This piece joins a wheel to a 20 mm axle with a 6 × 6 × 25 mm round-ended key and must pass 70 N m when one wheel has all the grip. Counted from the axle's 25 mm shoulder, the key's middle lies at 17 mm, the axle ends at 33 mm, and a plate screwed to that end clamps the piece. The wheel's 3 mm steel disc bears at 30 mm; it has a 40.4 mm centre hole and four holes for M8 on a 64 mm circle, and is taken off from outside. Twelve a year are needed, for mud and wet soil.

The key decides whether aluminium will do. At the shaft's surface 70 N m is 7000 N, and the key's straight 19 mm stands 2.5 mm into the bore: 7000 / 47.5 = 147 MPa. 6061-T6 yields at about 276, so it does, and it turns quickly.

The part is 34 mm long, 1 mm past the axle's end, so that the end plate clamps the hub and not the axle. The keyway is broached right through, 6 mm wide.

A flange 84 mm across and 10 mm thick carries the disc. Its four M8 threads go through, so the wheel comes off with four screws from outside and no loose nuts. M8 × 12 screws through the 3 mm disc leave 9 mm in the thread. Beyond the flange a 40 mm spigot, 4 mm long, centres the wheel, so the screws don't have to.

The part in CadQuery (millimetres):

```python
"""Hub. The axle's shoulder lies at z = 52, and z runs outward to the wheel."""

import cadquery as cq

AXLE_D = 20
HUB_IN, HUB_FLANGE, HUB_FACE, HUB_OUT, HUB_D, HUB_FLANGE_D, HUB_PCD = 52, 72, 82, 86, 40, 84, 64
KEY_W = 6
KEYWAY_TOP = 12.8
EDGE = 0.5  # broken corners
TAP_D = 8

# (radius, z) section: the outside going outward, then the bore coming back
HUB_SECTION = [
    (HUB_D / 2 - EDGE, HUB_IN),
    (HUB_D / 2, HUB_IN + EDGE),
    (HUB_D / 2, HUB_FLANGE),
    (HUB_FLANGE_D / 2 - EDGE, HUB_FLANGE),
    (HUB_FLANGE_D / 2, HUB_FLANGE + EDGE),
    (HUB_FLANGE_D / 2, HUB_FACE - EDGE),
    (HUB_FLANGE_D / 2 - EDGE, HUB_FACE),
    (HUB_D / 2, HUB_FACE),
    (HUB_D / 2, HUB_OUT - EDGE),
    (HUB_D / 2 - EDGE, HUB_OUT),
    (AXLE_D / 2 + EDGE, HUB_OUT),
    (AXLE_D / 2, HUB_OUT - EDGE),
    (AXLE_D / 2, HUB_IN + EDGE),
    (AXLE_D / 2 + EDGE, HUB_IN),
]

hub = cq.Workplane("XZ").polyline(HUB_SECTION).close().revolve(360, (0, 0, 0), (0, 1, 0))

keyway = cq.Workplane("XY", origin=(0, 0, HUB_IN)).box(
    KEYWAY_TOP, KEY_W, HUB_OUT - HUB_IN, centered=(False, True, False)
)

# Tapped holes through the flange
holes = (
    cq.Workplane("XY", origin=(0, 0, HUB_FLANGE))
    .polarArray(HUB_PCD / 2, 45, 360, 4)
    .circle(TAP_D / 2)
    .extrude(HUB_FACE - HUB_FLANGE)
)

result = hub.cut(keyway).cut(holes)
```
